Design the rail wheel of a 5 t transfer cart. Measure from the wheel's axis and its middle plane.

- The rail top lies 150 below the axis. The rail's inner face is 20 from the middle plane, toward the track's centre. Leave 5 of side play there.
- The rail head is flat, with about 50 of useful width.
- The axle's seat is 75.09 across and reaches 45 either side of the middle plane. It has a 20 x 12 x 70 key sunk 7.5, and a collar of 85 at its inboard end.
- Bearing housings stand 56 either side of the middle plane.
- Load is 19 kN, and 31 kN with the payload off centre; drive torque up to 720 N m, if the other driven wheel slips; 27 rpm.
- Dust and swarf on the rail, two shifts a day.
- 240 a year.

The axle height fixes the tread at 300, and the play puts the flange's face 25 inboard of the middle. With 90 of width, this leaves a flange 20 thick at its root and a 70 mm tread. The flange stands 20 above the tread, with a root radius of 3.

At 31 kN on 50 mm of rail the contact pressure is 0.418 x √(31,400 x 206,000 / (50 x 150)) = 390 MPa. Steel carries that easily, so wear decides: 42CrMo4, with the rim hardened and then ground.

A solid wheel would weigh about 50 kg. Cast with a 22 mm web between a 125 hub and a 27.5 mm rim, the wheel weighs about 32, and 240 a year justify a pattern. The recess walls slope for draft and run into the web at radius 8. Six 9 mm holes in the web bolt the wheel down for milling. The bore is 75, for a 0.09 press fit, with a broached keyway.

The part in CadQuery (millimetres):

```python
"""Wheel. Its axis is z, which points away from the track's centre; the flange's inboard face is z = 0, and the middle plane z = 45."""

import cadquery as cq

TREAD_D, FLANGE_D, WHEEL_W, FLANGE_T, FLANK_DROP, WHEEL_EDGE, ROOT_R = 300, 340, 90, 20, 2, 3, 3
HUB_D, RIM_D, WEB_T, WEB_TAPER, WEB_R = 125, 245, 22, 3, 8
WEB_HOLES, WEB_HOLE_D, WEB_PCD = 6, 9, 185  # they hold the wheel down on the mill
LEAD_IN = 1
WHEEL_SEAT = 75
WHEEL_KEY = (20, 12, 70, 7.5)
KEY_CLEAR = 0.4


def key_top(key, shaft_d):
    """The floor of the hub's keyway, from the axis."""
    return shaft_d / 2 - key[3] + key[1] + KEY_CLEAR


def revolved(sketch):
    """A section in x and z, turned about the wheel's axis."""
    return cq.Workplane("XZ").placeSketch(sketch).revolve(360, (0, 0, 0), (0, 1, 0))


def wheel_recess(face, floor):
    """Half the section of the recess between hub and rim, from a face of the wheel to the web."""
    return (
        cq.Sketch()
        .polygon([(HUB_D / 2, face), (HUB_D / 2 + WEB_TAPER, floor), (RIM_D / 2 - WEB_TAPER, floor), (RIM_D / 2, face), (HUB_D / 2, face)])
        .vertices(cq.selectors.BoxSelector((0, floor - 1, -1), (RIM_D, floor + 1, 1)))
        .fillet(WEB_R)
    )


bore, tread, tip, flank = WHEEL_SEAT / 2, TREAD_D / 2, FLANGE_D / 2, FLANGE_T - FLANK_DROP
section = (
    cq.Sketch()
    .polygon([(bore, LEAD_IN), (bore + LEAD_IN, 0), (tip, 0), (tip, flank - WHEEL_EDGE), (tip - WHEEL_EDGE, flank), (tread, FLANGE_T),
              (tread, WHEEL_W - WHEEL_EDGE), (tread - WHEEL_EDGE, WHEEL_W), (bore + LEAD_IN, WHEEL_W), (bore, WHEEL_W - LEAD_IN),
              (bore, LEAD_IN)])
    .vertices(cq.selectors.NearestToPointSelector((tread, FLANGE_T, 0)))
    .fillet(ROOT_R)
)
web_holes = cq.Workplane("XY").polarArray(WEB_PCD / 2, 0, 360, WEB_HOLES).circle(WEB_HOLE_D / 2).extrude(WHEEL_W)
keyway = cq.Workplane("XY").box(key_top(WHEEL_KEY, WHEEL_SEAT), WHEEL_KEY[0], WHEEL_W, centered=(False, True, False))

result = (
    revolved(section)
    .cut(revolved(wheel_recess(0, (WHEEL_W - WEB_T) / 2)))
    .cut(revolved(wheel_recess(WHEEL_W, (WHEEL_W + WEB_T) / 2)))
    .cut(web_holes)
    .cut(keyway)
)
```
